Open grooves up to 0.4 mm wide run in the flat top face of a clear COC chip body, and this piece is their roof. Taking the middle of the groove field as datum, the grooves and their holes reach 9.3 mm to either side lengthwise, 5.8 mm towards one row of ports and 5.6 mm towards the other; the feet of the ports leave a clear strip 13.7 mm wide, centred on the same point. It must hold water, isopropanol and 0.5 M sodium hydroxide at 0.8 bar and 15 to 30 °C, let the user see bubbles, and leave the grooves open, for 20,000 chips a year with one on each.

Matching the body's polymer lets the roof be welded on with heat and pressure, with no glue to run into the grooves, so I use clear COC film. It stays flat on both sides: a raised welding ridge would melt into the channels.

A plain rectangle needs no tool. The film comes as a roll slit to 13.4 mm, which leaves 0.15 mm to the port feet on each side, and is cut off at 23 mm. Beyond the grooves that gives about 2 mm of land at the ends and at least 0.9 mm along the sides.

A thickness of 0.14 mm is ample. Over a 0.4 mm groove at 0.08 MPa, the bending stress is 0.08 × 0.4² / (2 × 0.14²) = 0.3 MPa.

The part in CadQuery (millimetres):

```python
"""Mixer cover."""

import cadquery as cq

COVER_L, COVER_W = 23, 13.4
COVER_T = 0.14

cover = cq.Workplane("XY").rect(COVER_L, COVER_W).extrude(COVER_T)

result = cover
```
